In the robot's wrist, a small gear shaft of 8 mm diameter runs in two 608 ball bearings (8 x 22 x 7). Something must hold their inner rings apart, so that the shaft and its bearings can be stacked and keep their place.

From the lower bearing's bottom face, the lower bearing takes 0 to 7 mm and the upper one starts at 36 mm. The inner rings are 12.5 mm across at the shoulder. The bearings' housing is 18 mm in bore between them, 0.4 mm off centre, with shoulders that keep the outer rings 29 mm apart, and stands still, while the shaft and the new part turn at up to 770 rpm.

A bevel gear at the upper end pushes along the shaft with about 125 N at peak. The space is filled with grease. One per wrist, so 300 a year.

The distance between the inner rings is 36 - 7 = 29 mm, and that length is the part's real dimension. The housing keeps the outer rings just as far apart, so I hold the sleeve to 29 ±0.02 mm: a longer one gives the shaft end play, and a shorter one lets the bearings be squeezed against each other. I turn a plain sleeve from C45 and face both ends parallel, because a skewed end would tilt a bearing ring.

The outside is 11 mm. It bears on the inner rings only, inside their 12.5 mm shoulder, so it can't touch the standing parts of the bearings. It also clears the 18 mm housing by at least 3 mm, which leaves the grease a way through.

The bore is 8.2 mm, loose on the shaft, so the sleeve slides on and aligns itself to the rings.

The section is 42 mm², so 125 N gives 3 MPa. It needs no hardening and no thicker wall. All edges are broken by 0.3 mm to keep burrs off the bearing faces.

The part in CadQuery (millimetres):

```python
"""Inner spacer. z = 0 is its lower end, 7 mm above the lower bearing's bottom face.
PINION_BEARINGS_Z gives the bottom faces of the upper and the lower bearing, from the wrist's centre."""

import cadquery as cq

PINION_BEARING = (8, 22, 7)
PINION_BEARINGS_Z = (-26, -62)


def sleeve(bore, d, length, edge=0.3):
    return (
        cq.Workplane("XY")
        .circle(d / 2)
        .circle(bore / 2)
        .extrude(length)
        .edges("%CIRCLE")
        .chamfer(edge)
    )


SPACER_Z = PINION_BEARINGS_Z[1] + PINION_BEARING[2]

spacer = sleeve(8.2, 11, PINION_BEARINGS_Z[0] - SPACER_Z)

result = spacer
```
